When the high-voltage cable is unplugged from our vacuum pump, its connector must be covered. The cover screws into the port round the connector and comes off by hand.

Measured from the port's end face, outwards along its axis:
- The port is stainless steel, with an M15 x 1 thread 10 mm deep and an end face 20 mm across.
- The connector is 9.6 mm across and ends at 28 mm. Two bayonet pins, 11 mm across their tips, sit at 23 mm.
- A tether ring, 0.8 mm thick with a hole for M6, is kept on the cover's outer end by an M4 x 8 button screw. The cover must turn without twisting the tether.
- A flange 16 mm above the axis ends level with the port's face. A plate lies 15 mm below the axis. The cover may reach out to 60 mm.

It is used indoors and may stay on in a 300 °C bake. 300 are needed a year.

The cover has to unscrew easily after a bake, from a stainless thread and without grease. Stainless on stainless would gall, so I turn it from C360 brass and chrome the outside.

The body is 16 mm across and 47 mm long, which leaves 7 mm for fingers above the plate. The bore is 11.5 mm, to pass the 11 mm bayonet pins, and runs to 37 mm, 9 mm beyond the connector's end.

The M15 x 1 thread ends 8 mm inside the port, 2 mm short of the port's thread depth. A 2 mm relief of 13.6 mm diameter lets the cap seat on the port's face, and leaves 1.05 mm of wall over the bore.

The outer end is 10 mm thick and takes the M4 screw. A stub 6 mm across and 1.2 mm high stands there. The screw clamps on the stub, so the 0.8 mm ring stays free to turn.

The model, in CadQuery:

```python
"""Guard cap. Covers the whole jack, and is unscrewed to plug the cable on."""

import cadquery as cq

GUARD_D, GUARD_L, GUARD_CHAMFER = 16, 47, 1
SEAM_Z, SEAM_W, SEAM_D = 38, 0.6, 15.2
SOCKET_M = 15
GUARD_THREAD, GUARD_RELIEF, GUARD_RELIEF_D, GUARD_BORE, GUARD_DEPTH = 8, 2, 13.6, 11.5, 45
SWIVEL_D = 6
SWIVEL_L = 1.2

seam = (
    cq.Workplane("XY", origin=(0, 0, SEAM_Z))
    .circle(GUARD_D / 2)
    .circle(SEAM_D / 2)
    .extrude(-SEAM_W)
)

result = (
    cq.Workplane("XY")
    .circle(GUARD_D / 2)
    .extrude(GUARD_L)
    .faces(">Z")
    .edges()
    .chamfer(GUARD_CHAMFER)
    .cut(seam)
    .faces(">Z")
    .workplane()
    .circle(SWIVEL_D / 2)
    .extrude(SWIVEL_L)
    .faces("<Z")
    .workplane()
    .circle(GUARD_RELIEF_D / 2)
    .extrude(GUARD_RELIEF)
    .faces("<Z")
    .workplane()
    .circle(SOCKET_M / 2)
    .extrude(GUARD_THREAD - GUARD_RELIEF)
    .faces("<Z")
    .edges()
    .chamfer((SOCKET_M - GUARD_RELIEF_D) / 2)
    .faces("<Z")
    .workplane()
    .cboreHole(4, GUARD_BORE, GUARD_DEPTH)
)
```
